Between the two gear stages of a robot joint, one part collects the drive of five planets and turns the next stage's sun with 0.9 N m at peak, gear losses included, at up to 750 rpm in grease. The planets ride on five ground pins, 3 mm across and 4 mm long, evenly spaced on a radius of 12 mm. The sun's shaft has 13 teeth of module 0.4, profile shift 0.53, turned down to 5.7 mm outside where this part sits. From the rear face of the cage in front there is 1.8 mm of length before the planets' bushes begin, inside a bore of 35.2 mm. We build 1,500 joints a year, with one of these in each.

Each pin carries only 0.9/(5 × 0.012) = 15 N, so a flat plate is enough. It is laser-cut from 1.5 mm C45 sheet, which leaves 0.2 mm to the cage and 0.1 mm to the bushes.

Five arms, 6 mm wide, reach out to the pins, and the metal between them is left out to save mass. Their roots have 3 mm fillets. The pin holes are drilled and reamed in a jig to 2.98 mm for a press fit, with 1.5 mm of metal round them.

The centre hole is broached to the shape of the sun's own teeth and grips them with a light press. That needs no key and no second profile on the shaft. On the sun's 5.2 mm pitch circle the torque is 0.9/0.0026 = 346 N, or 27 N for each of the 13 teeth.

The model, in CadQuery:

```python
"""Input carrier. z = 0 is its front face, 0.2 mm behind the cage, and z rises toward the planets."""

import math
import cadquery as cq

PRESS = 0.02
MOUTH = 0.15  # chamfer of tapped and reamed holes
PRESSURE_ANGLE = 20
OUT_THINNING = 0.008
MODULE = 0.4
IN_PLANET_TEETH = 30
IN_RING_TEETH = 90
IN_PLANETS = 5
OUT_SUN_TEETH = 13
OUT_SUN_SHIFT = 0.53
IN_ORBIT = MODULE * (IN_RING_TEETH - IN_PLANET_TEETH) / 2
IN_PIN_D = 3
CARRIER_T = 1.5
SPLINE_D = 5.7
CARRIER_ARM_W, CARRIER_FILLET = 6, 3


def polar(r, angle):
    return r * math.cos(math.radians(angle)), r * math.sin(math.radians(angle))


def spaced(count, start=0):
    return [start + 360 * k / count for k in range(count)]


def tooth_flanks(teeth, shift, thinning, root_d, tip_d, turn=0):
    """For each involute tooth, the points of its rising and its falling flank. The first tooth is centred at turn."""
    alpha = math.radians(PRESSURE_ANGLE)
    base = MODULE * teeth * math.cos(alpha) / 2
    thickness = MODULE * (math.pi / 2 + 2 * shift * math.tan(alpha)) - thinning
    first, last = (math.sqrt(max((d / 2 / base) ** 2 - 1, 0)) for d in (root_d, tip_d))
    rolls = [first + (last - first) * (k / 4) ** 0.7 for k in range(5)]
    flank = [(base * math.hypot(1, t), math.degrees(thickness / (MODULE * teeth) + math.tan(alpha) - alpha - t + math.atan(t))) for t in rolls]
    if root_d / 2 < base:
        flank = [(root_d / 2, flank[0][1])] + flank
    return [([polar(r, a - half) for r, half in flank], [polar(r, a + half) for r, half in flank[::-1]]) for a in spaced(teeth, turn)]


def toothed(flanks):
    """The closed outline round a row of teeth."""
    outline = cq.Workplane("XY").moveTo(*flanks[0][0][0])
    for (rising, falling), (following, _) in zip(flanks, flanks[1:] + flanks[:1]):
        middle = math.atan2(rising[-1][1] + falling[0][1], rising[-1][0] + falling[0][0])
        crest = polar(math.hypot(*falling[0]), math.degrees(middle))
        outline = (
            outline.spline(rising[1:], includeCurrent=True)
            .threePointArc(crest, falling[0])
            .spline(falling[1:], includeCurrent=True)
            .lineTo(*following[0])
        )
    return outline.close()


def gear_flanks(teeth, thinning, shift=0, tip_d=None):
    return tooth_flanks(teeth, shift, thinning, MODULE * (teeth - 2.5 + 2 * shift), tip_d or MODULE * (teeth + 2 + 2 * shift) + 0.02)


def spline_flanks():
    """The carrier's hole, which grips the shortened teeth of the output sun."""
    return gear_flanks(OUT_SUN_TEETH, OUT_THINNING + PRESS, OUT_SUN_SHIFT, SPLINE_D - PRESS)


def carrier_outline():
    """Round-ended arms that meet in sharp inner corners."""
    half_pitch = 180 / IN_PLANETS
    corner_r = CARRIER_ARM_W / 2 / math.sin(math.radians(half_pitch))
    end_r = math.hypot(IN_ORBIT, CARRIER_ARM_W / 2)
    end_angle = math.degrees(math.atan2(CARRIER_ARM_W / 2, IN_ORBIT))
    outline = cq.Workplane("XY").moveTo(*polar(corner_r, -half_pitch))
    for a in spaced(IN_PLANETS):
        outline = (
            outline.lineTo(*polar(end_r, a - end_angle))
            .threePointArc(polar(IN_ORBIT + CARRIER_ARM_W / 2, a), polar(end_r, a + end_angle))
            .lineTo(*polar(corner_r, a + half_pitch))
        )
    return outline.close()


part = (
    carrier_outline()
    .extrude(CARRIER_T)
    .edges("|Z")
    .filter(lambda e: math.hypot(e.Center().x, e.Center().y) < IN_ORBIT - 1)
    .fillet(CARRIER_FILLET)
)
part = part.cut(toothed(spline_flanks()).extrude(CARRIER_T))

# pin holes, with their mouths toward the planets
pin_hole_d = IN_PIN_D - PRESS
result = (
    part.faces(">Z")
    .workplane(origin=(0, 0, CARRIER_T))
    .polarArray(IN_ORBIT, 0, 360, IN_PLANETS)
    .cskHole(pin_hole_d, pin_hole_d + 2 * MOUTH, 90)
)
```
